The electrical box of a bench welding machine needs a cover that keeps grinding dust out and can be taken off for service. 200 a year.

The box is 200 mm wide and 160 mm deep, with its rim 53 mm above its underside. A foam gasket, 8 mm wide and 3 mm thick, lies on the rim and should be squeezed to 2 mm. In each side wall are two 2.7 mm pilot holes for 3.5 mm tapping screws, 60 mm either side of the middle and 46.5 mm up.

Neighbours: a frame tube 1 mm in front of the box; a mains inlet on the back wall, reaching 44.5 mm up; cable sockets on the right wall, reaching 34 mm up; the box's fixing ears, which carry its front wall on past both sides, reaching 38 mm up. A moving part passes 63 mm above the underside. The cover carries an M4 earth stud 20 mm to the right of the middle and 53 mm toward the back.

Laser-cut and folded DC01 sheet, 1.5 mm thick, needs no tooling for 200 covers.

Only the two sides have skirts. In front there is 1 mm of air, and at the back a skirt would meet the mains inlet. Front and back edges are therefore flat and flush with the box, and the gasket seals them.

The skirts are 17 mm high and end 39.5 mm above the box's underside, clear of the cable sockets and, by 1.5 mm, of the ears. The cover is 203.8 mm wide, which leaves 0.4 mm beside each wall for it to slip on.

The 3.9 mm screw holes sit 10 mm below the top. When they line up with the pilot holes, the gasket is at its 2 mm, so the screws set the squeeze. The top is then at 56.5 mm, under the moving part. A 4.5 mm hole takes the earth stud.

CAD program (build123d, mm):

```python
"""Drive box lid, drawn upside down: its top is z = 0, +X is the box's left and +Y its back."""

import math
from build123d import *

CLEAR = {4: 4.5, 5: 5.5, 6: 6.6, 8: 9}
SHEET, SHEET_R = 1.5, 1.5  # folded covers: thickness, inside radius
BOX_W = 200
BOX_L = 160
BOX_H = 53
GASKET_T = 3
GASKET_SQUEEZE = 1
LID_SKIRT, LID_SCREWS, LID_SCREW_Z, LID_PLAY = 17, 120, 46.5, 0.4
LID_HOLE = 3.9
LID_EARTH_AT = (-20, 53)


def polar(r, angle, centre=(0, 0)):
    return centre[0] + r * math.cos(math.radians(angle)), centre[1] + r * math.sin(math.radians(angle))


def corners(w, h, centre=(0, 0)):
    return [(centre[0] + a * w / 2, centre[1] + b * h / 2) for a, b in ((1, 1), (-1, 1), (-1, -1), (1, -1))]


def both_sides(points):
    return [(side * x, y) for x, y in points for side in (1, -1)]


LID_W = BOX_W + 2 * (SHEET + LID_PLAY)
LID_Z = BOX_H + GASKET_T - GASKET_SQUEEZE + SHEET
LID_HOLES = both_sides([(LID_SCREWS / 2, LID_Z - LID_SCREW_Z)])


def inset(plan, by):
    """The corners of a counter-clockwise plan with its sides moved in, each by its own amount."""
    lines = []
    for a, b, shift in zip(plan, plan[1:] + plan[:1], by):
        normal = (Vector(b) - Vector(a)).normalized().cross(Vector(0, 0, 1))
        lines.append((normal.X, normal.Y, normal.dot(Vector(a)) - shift))
    return [((p[2] * q[1] - q[2] * p[1]) / (p[0] * q[1] - q[0] * p[1]), (p[0] * q[2] - q[0] * p[2]) / (p[0] * q[1] - q[0] * p[1])) for p, q in zip(lines[-1:] + lines[:-1], lines)]


def flange_section(a, b, height, t=SHEET, r=SHEET_R):
    """The section of a wall that is folded up from the side a to b of a floor, drawn at b."""
    along = (Vector(b) - Vector(a)).normalized()
    with BuildSketch(Plane(Vector(b), x_dir=along.cross(Vector(0, 0, 1)), z_dir=-along)) as section:
        with BuildLine():
            CenterArc((0, r + t), r + t, -90, 90)
            Polyline((r + t, r + t), (r + t, height), (r, height), (r, r + t))
            CenterArc((0, r + t), r, -90, 90)
            Line((0, t), (0, 0))
        make_face()
    return section.sketch


def tray_floor(plan, heights):
    return inset(plan, [(SHEET + SHEET_R) * bool(h) for h in heights])


def tray_sides(floor, notch):
    """The ends of each side's bend, a notch short of the corners."""
    return [(polar(notch, math.degrees(math.atan2(b[1] - a[1], b[0] - a[0])), a), polar(notch, math.degrees(math.atan2(a[1] - b[1], a[0] - b[0])), b)) for a, b in zip(floor, floor[1:] + floor[:1])]


def folded_tray(plan, heights, notch=0):
    """A floor on z = 0 with a wall folded up along each side that has a height."""
    floor = tray_floor(plan, heights)
    with BuildPart() as tray:
        with BuildSketch():
            Polygon(*floor, align=None)
        extrude(amount=SHEET)
        for (a, b), height in zip(tray_sides(floor, notch), heights):
            if height:
                extrude(flange_section(a, b, height), amount=math.dist(a, b), dir=(Vector(a) - Vector(b)).normalized())
    return tray.part


with BuildPart() as lid:
    add(folded_tray(corners(LID_W, BOX_L), [0, LID_SKIRT, 0, LID_SKIRT]))
    with BuildSketch(Plane.YZ):
        with Locations(*LID_HOLES):
            Circle(LID_HOLE / 2)
    extrude(amount=BOX_W, both=True, mode=Mode.SUBTRACT)
    with Locations(LID_EARTH_AT):
        Hole(CLEAR[4] / 2)

result = lid.part
```
